At the tail of a small quadcopter, one M2 screw holds a circuit board below the main plate and clamps a plastic aerial socket between them. This part goes round the screw, inside the socket.

- The socket is 4.0 mm thick and has a 4.3 mm hole for this part.
- The faces above and below are flat: 2.5 mm aluminium plate and 1.2 mm circuit board.
- The screw must grip the socket firmly, as knocks on the aerial try to turn it. Overtightening must not crush the socket far or bend the board.
- Dry indoor use, with motor vibration.
- 2,000 a year.

The clamp force has to go into the socket first, so the post must be shorter than the socket is thick. At 3.7 mm against 4.0 mm, the socket is always gripped. If it is squeezed by 0.3 mm, the post meets both faces and takes the rest.

It is a plain sleeve of 6061-T6, 4 mm across with a 2.2 mm bore. The bore clears the M2 screw, and the outside leaves 0.15 mm all round in the socket's hole, so it drops in by hand. The wall is 0.9 mm.

Bright bar is already round and to size, so a lathe only has to face, drill and part it. Aluminium doesn't creep under the screw as a plastic sleeve would.

CAD program (build123d, mm):

```python
"""Tail post."""

import math
from build123d import *

M2_CLEAR = 2.2
POST_D, POST_H = 4, 4
TAIL_POST_H = POST_H - 0.3                                         # short, so that the screw clamps the antenna socket round it


def outline(corners):
    """A face from corners (x, y) or (x, y, radius)."""
    points, runs = [Vector(c[0], c[1]) for c in corners], []
    for k, corner in enumerate(corners):
        p, radius = points[k], corner[2] if len(corner) > 2 else 0
        a, b = (points[k - 1] - p).normalized(), (points[(k + 1) % len(points)] - p).normalized()
        half = math.radians(a.get_angle(b)) / 2
        reach = radius / math.tan(half)
        runs.append([p + a * reach, p + (a + b).normalized() * (radius / math.sin(half) - radius), p + b * reach] if radius else [p])
    edges = []
    for run, following in zip(runs, runs[1:] + runs[:1]):
        edges += [Edge.make_three_point_arc(*run)] if len(run) > 1 else []
        edges += [Edge.make_line(run[-1], following[0])] if (run[-1] - following[0]).length > 1e-6 else []
    face = Face(Wire(edges))
    return face if face.normal_at().Z > 0 else -face


def turned(profile):
    """A round solid about z from corners (radius, height)."""
    with BuildPart() as part:
        with BuildSketch(Plane.XZ):
            add(outline(profile))
        revolve(axis=Axis.Z)
    return part.part


outer = POST_D
bore = M2_CLEAR
low = 0
high = TAIL_POST_H

result = turned([(bore / 2, low), (outer / 2, low), (outer / 2, high), (bore / 2, high)])
```
